In a robot's wrist, a short shaft carries a mitre gear behind and a spur pinion in front. This part holds the shaft's two bearings and lets the fitter set the pinion's mesh to almost no play.

Distances count forward from the mitre gears' apex.

- Bearings 10 × 26 × 8, at 24 to 32 and 53 to 61. The shaft between them is 12 mm or less.
- The housing bore is 30 mm, its axis 0.3 mm above the shaft's, open in front at 61, where the gear room begins.
- A 4 mm pin crosses the bore at 37, its axis on the bore's underside, and must fix the part lengthwise.
- Two M5 set screws come from below at 47, 14 mm apart.
- The large gear's axis lies level with the shaft, 40 mm to one side; this distance must adjust by ±0.04 mm.
- Each bearing passes on up to 1.2 kN; grease all round.
- Make 400 a year.

An eccentric gives a fine adjustment without moving the housing. The outside is 29.97 mm, and both bearing seats are bored 0.3 mm off its centre. With the offset square to the line between the gears, 8° of turn moves the shaft by 0.3 × sin 8° = 0.04 mm.

The part is turned from C45. Walls round the bearings are only 1.7 to 2.3 mm, and steel keeps the 25.99 mm seats tight at that thickness. Between them the bore narrows to 18 mm, which leaves shoulders for the outer rings and clears the shaft.

A groove 2.2 mm deep runs all the way round at the pin, so the sleeve can turn but not slide. The two set screws press on a milled flat, each side of the middle: one is slackened and the other tightened to turn the sleeve, then both lock it.

The model, in FreeCAD:

```python
"""Transfer sleeve. z counts forward from the mitre gears' apex, on the shaft's axis, and y points down.
Places given with a minus sign are the same distances on the wrist's own axis, which runs backward."""

import FreeCAD as App
import Part
from FreeCAD import Vector

FIT = 0.03  # play of a pilot or a running shaft, taken off the shaft
LEAD = 0.5  # lead-in chamfer of bores and pilots
Z = Vector(0, 0, 1)
GEAR_ROOM = (72, -61)
MITRE_BACK = 23
SHIM = (10, 16, 1)  # DIN 988, packed behind each mitre gear to set the mesh
MITRE_SEAT = MITRE_BACK + SHIM[2]
SMALL_BEARING = (10, 26, 8)
SLEEVE, SLEEVE_ROOM, SLEEVE_END, ECCENTRIC = 30, 18, GEAR_ROOM[1], 0.3
SLEEVE_PIN = (4, 35)
SLEEVE_PIN_X = -37
SLEEVE_FLAT = (12, 8)
SLEEVE_SCREW_X = -47
SMALL_SEAT = SMALL_BEARING[1] - 0.01  # a light press on the outer rings


def spun(profile, centre=(0, 0)):
    """The solid of a profile (diameter, h), turned about an axis along z."""
    points = [Vector(d / 2, 0, h) for d, h in profile]
    face = Part.Face(Part.makePolygon(points + points[:1]))
    return face.revolve(Vector(0, 0, 0), Z, 360).translated(Vector(*centre, 0))


def broken(profile, *indices, size=LEAD):
    """The profile with a chamfer at each of these corners."""
    out = []
    for k, (d, h) in enumerate(profile):
        near = [profile[k - 1], profile[(k + 1) % len(profile)]]
        out += [(d + 2 * size * ((e > d) - (e < d)), h + size * ((g > h) - (g < h))) for e, g in near] if k in indices else [(d, h)]
    return out


OUTER_SHOULDER = 22  # bears on their outer rings alone
TRANSFER_ROWS = (MITRE_SEAT, -SLEEVE_END - SMALL_BEARING[2])
SLEEVE_GROOVE = (SLEEVE - SLEEVE_PIN[0] - 0.4, -SLEEVE_PIN_X - (SLEEVE_PIN[0] + FIT) / 2, -SLEEVE_PIN_X + (SLEEVE_PIN[0] + FIT) / 2)
SLEEVE_OUTSIDE = broken([(0, MITRE_SEAT), (SLEEVE - FIT, MITRE_SEAT), (SLEEVE - FIT, -SLEEVE_END), (0, -SLEEVE_END)], 1)
SLEEVE_WAIST = (TRANSFER_ROWS[0] + SMALL_BEARING[2], TRANSFER_ROWS[1])
TRANSFER_SLEEVE = broken([(SMALL_SEAT, MITRE_SEAT), (SLEEVE + 2, MITRE_SEAT), (SLEEVE + 2, -SLEEVE_END), (SMALL_SEAT, -SLEEVE_END), (SMALL_SEAT, SLEEVE_WAIST[1]), (OUTER_SHOULDER, SLEEVE_WAIST[1]), (SLEEVE_ROOM, SLEEVE_WAIST[1] - 1),
                          (SLEEVE_ROOM, SLEEVE_WAIST[0] + 1), (OUTER_SHOULDER, SLEEVE_WAIST[0]), (SMALL_SEAT, SLEEVE_WAIST[0])], 0, 3)

centre, (floor, start, end) = (0, -ECCENTRIC), SLEEVE_GROOVE
part = spun(TRANSFER_SLEEVE).common(spun(SLEEVE_OUTSIDE, centre))

base = Vector(*centre, start)
groove = Part.makeCylinder(SLEEVE / 2 + 1, end - start, base).cut(Part.makeCylinder(floor / 2, end - start, base))
part = part.cut(groove)

flat = SLEEVE_FLAT[0] - ECCENTRIC
part = part.cut(Part.makeBox(SLEEVE, SLEEVE - flat, SLEEVE_FLAT[1], Vector(-SLEEVE / 2, flat, -SLEEVE_SCREW_X - SLEEVE_FLAT[1] / 2)))

result = part
Part.show(result)
```
